Two posts carry the fixed cross shaft on which a robot's wheel arms turn, and tie its base plate to its deck.

- Datum: the base plate's top, on the axis of an M6 screw from below. The deck's underside is 179 mm above, with an M6 screw on the same axis.
- The 12 mm ground shaft lies level, 51.5 mm above the datum. It enters from the inboard side and must neither turn nor slide.
- The arm's bush flange, 20 mm across, runs against the post's inboard face, 10 mm from the screw axis.
- A castor sweeps a circle of 54 mm radius, centred 36 mm inboard and 61 mm ahead of the axis.
- Shock from a sill: 500 N fore and aft at the shaft.
- 4,000 a year.

The bush flange wants a flat face 20 mm wide, so I start from 20 mm square bar in 6061-T6. A round post would need a flat milled on it. The near corner still passes about 3 mm from the castor's sweep.

The bar is sawn to 179 mm and tapped M6 at both ends. A reamed 12 mm bore crosses it at 51.5 mm, with a 0.5 mm lead-in on the side where the shaft enters. A 4 mm hole at right angles takes a spring pin through post and shaft, which stops both turning and sliding.

The weakest section is where the two holes meet. With the ends taken as free, 500 N gives 500 x 51.5 x 127.5/179 = 18 N m there. On about 836 mm³ that is 22 MPa, far below the alloy's yield. Until its screws are tight the post can turn, so the shaft itself lines up both bores.

The model, in build123d:

```python
"""Pivot post. Stands between base plate and deck; the shaft goes in from -x, and is pinned. It turns on its screws until they are tight, so the shaft lines both bores up."""

from build123d import *

UP = (0, 0, 1)
DOWN = (0, 0, -1)
REAR = (0, 1, 0)
RIGHT = (1, 0, 0)
LEFT = (-1, 0, 0)
ON_BASE, UNDER = (Align.CENTER, Align.CENTER, Align.MIN), (Align.CENTER, Align.CENTER, Align.MAX)
PITCH = {3: 0.5, 4: 0.7, 5: 0.8, 6: 1.0}  # coarse threads
PIN_D = 4  # spring pins, ISO 8752
PLATE_Z = 34
PLATE_T = 5
PLATE_TOP = PLATE_Z + PLATE_T
DECK_Z = 218
PIVOT_D = 12
PIVOT_POST = 20
CARRIER_H = 30
CARRIER_Z = 75.5
PIVOT_Z = CARRIER_Z + CARRIER_H / 2
POST_THREAD = 16
EDGE, TAP_ROOM = 0.5, 4  # chamfers and lead-ins; how much deeper a blind thread is drilled


def at(point, way=UP, across=None):
    """A place whose z points along way."""
    return Plane(point, x_dir=across or (REAR if way[0] else RIGHT), z_dir=way).location


def bores(places, d, deep):
    with BuildPart() as pins:
        with Locations(*places):
            Cylinder(d / 2, deep, align=UNDER)
    return pins.part


def end_threads(length):
    """An M6 hole in each end of a post."""
    ends = [at((0, 0, length)), at((0, 0, 0), DOWN)]
    return [bores(ends, 6, POST_THREAD), bores(ends, 6 - PITCH[6], POST_THREAD + TAP_ROOM)]


with BuildPart() as post:
    Box(PIVOT_POST, PIVOT_POST, DECK_Z - PLATE_TOP, align=ON_BASE)
    add(end_threads(DECK_Z - PLATE_TOP), mode=Mode.SUBTRACT)
    with Locations(at((-PIVOT_POST / 2, 0, PIVOT_Z - PLATE_TOP), LEFT)):
        CounterSinkHole(PIVOT_D / 2, PIVOT_D / 2 + EDGE, PIVOT_POST + 1, 90)  # H7
    add(bores([at((0, PIVOT_POST / 2, PIVOT_Z - PLATE_TOP), REAR)], PIN_D, PIVOT_POST), mode=Mode.SUBTRACT)

result = post.part
```
